The shaft described here spins a wafer chuck and brings vacuum up to it. Heights count from the underside of its bearing housing.

- Two 6001 bearings (12 x 28 x 8 mm) with a 24 mm spacer fill 0 to 40 mm. They are clamped from below by an M12 x 1 nut, 8 mm thick.
- A belt pulley with a 12 mm bore stands from 43 to 63 mm; its set screw is at 47 mm.
- The chuck's hub has an 8 mm bore and stands from 74 to 88 mm, its set screw at 79 mm. An O-ring of 4 mm bore seals on the shaft's end, flush with the hub's top.
- A rotary union with an M5 thread screws into the bottom, 8 mm below the datum.

Torque is 0.5 N m, vacuum -80 kPa, the air clean. We need 60 a year.

Everything on this shaft goes on from one end or the other, so it steps down both ways from a collar, 16 mm across, between 40 and 43 mm. The collar takes the bearings' clamping from below and carries the pulley above.

Below it are the 12 mm journal, an undercut and 8 mm of M12 x 1 thread. Above it, 12 mm continues to 74 mm, where a shoulder carries the hub on a 7.96 mm spigot.

The vacuum way is 4.2 mm, the tapping size for the M5 union. It runs the full 96 mm, 23 times its diameter, so it is gun-drilled.

Each set screw bears on a milled flat, so it can't raise a burr on the fit. The upper flat lies 3.5 mm off the axis and leaves 1.4 mm of wall. Torsion in the spigot is about 6 MPa.

Stainless 304, turned on the tailstock and passivated, needs no coating in the clean air.

The model, in build123d:

```python
"""Chuck spindle. Hollow for the vacuum; M12 x 1 for the lock nut, M5 for the union. The housing's underside is z = 0."""

from build123d import *

SLIP = 0.04
LEAD_IN = 0.5
CHUCK_Z = 186
ALIGNER_H = 172
CHUCK_SET_Z = 5
SPINDLE_TAIL = 8
HOUSING_Z = 98
HOUSING_H = 42
SPINDLE_SPACER = 24
BEARINGS = {"625": (5, 16, 5), "6000": (10, 26, 8), "6001": (12, 28, 8), "6004": (20, 42, 12), "6010": (50, 80, 16), "6202": (15, 35, 11)}
PULLEY_HUB = 8
CUT = Mode.SUBTRACT
CENTRE = [(0, 0)]
HANGING = (Align.CENTER, Align.CENTER, Align.MAX)


def about(width, middle=0):
    return middle - width / 2, middle + width / 2


def shifted(points, *origins):
    return [(u + du, v + dv) for du, dv in origins for u, v in points]


def bottom(z, points=CENTRE):
    return [Pos(x, y, z) * Rot(180, 0, 0) for x, y in points]


def pad(x, y, z, r=0, at=CENTRE, mode=Mode.ADD):
    """Extrudes a rectangle between the given limits, once at each point."""
    with BuildSketch(Plane.XY.offset(z[0])) as section:
        with Locations(*shifted(at, (sum(x) / 2, sum(y) / 2))):
            RectangleRounded(x[1] - x[0], y[1] - y[0], r) if r else Rectangle(x[1] - x[0], y[1] - y[0])
    extrude(section.sketch, z[1] - z[0], mode=mode)


def pocket(x, y, z, r=0, at=CENTRE):
    pad(x, y, z, r, at, CUT)


def revolved(points):
    """Revolves an outline of (r, z) or (r, z, corner radius) about z."""
    with BuildSketch(Plane.XZ) as section:
        Polygon(*[p[:2] for p in points], align=None)
        for r, z, radius in (p for p in points if len(p) == 3):
            fillet(section.vertices().sort_by_distance((r, z, 0))[0], radius)
    revolve(section.sketch, Axis.Z)


def turned(start, *steps, hole=0):
    """A stepped shaft from z = start; each step is (diameter, z at which it ends)."""
    points, z = [(hole / 2, start)], start
    for d, end in steps:
        points += [(d / 2, z), (d / 2, end)]
        z = end
    revolved(points + [(hole / 2, z)])


def lead_in(*rims, size=LEAD_IN):
    """Chamfers the round edges about z that are given as (diameter, z)."""
    circles = edges().filter_by(GeomType.CIRCLE)
    chamfer([edge for edge in circles for d, z in rims if abs(2 * edge.radius - d) < 0.1 and abs(edge.arc_center.Z - z) < 0.01], size)


def relief(size, pitch):
    """The diameter of a thread's undercut, DIN 76."""
    return round(size - 1.6 * pitch, 1)


def drill(seats, d, depth):
    with Locations(*seats):
        Cylinder(d / 2, depth, align=HANGING, mode=CUT)


def tap(seats, size, depth):
    drill(seats, size, depth)


collar, hub, tip = 2 * BEARINGS["6001"][2] + SPINDLE_SPACER, ALIGNER_H - HOUSING_Z, CHUCK_Z - HOUSING_Z
with BuildPart() as spindle:
    turned(-SPINDLE_TAIL, (12, 0), (relief(12, 1), 1.5), (12, collar), (16, HOUSING_H + 1), (12, hub), (8 - SLIP, tip), hole=4.2)
    lead_in((12, -SPINDLE_TAIL), (12, hub), (8, tip))
    tap(bottom(-SPINDLE_TAIL), 5, 8)
    pocket((-7, -5.5), (-4, 4), (HOUSING_H + 2, HOUSING_H + PULLEY_HUB))
    pocket((-5, -3.5), (-4, 4), about(6, hub + CHUCK_SET_Z))

result = spindle.part
```
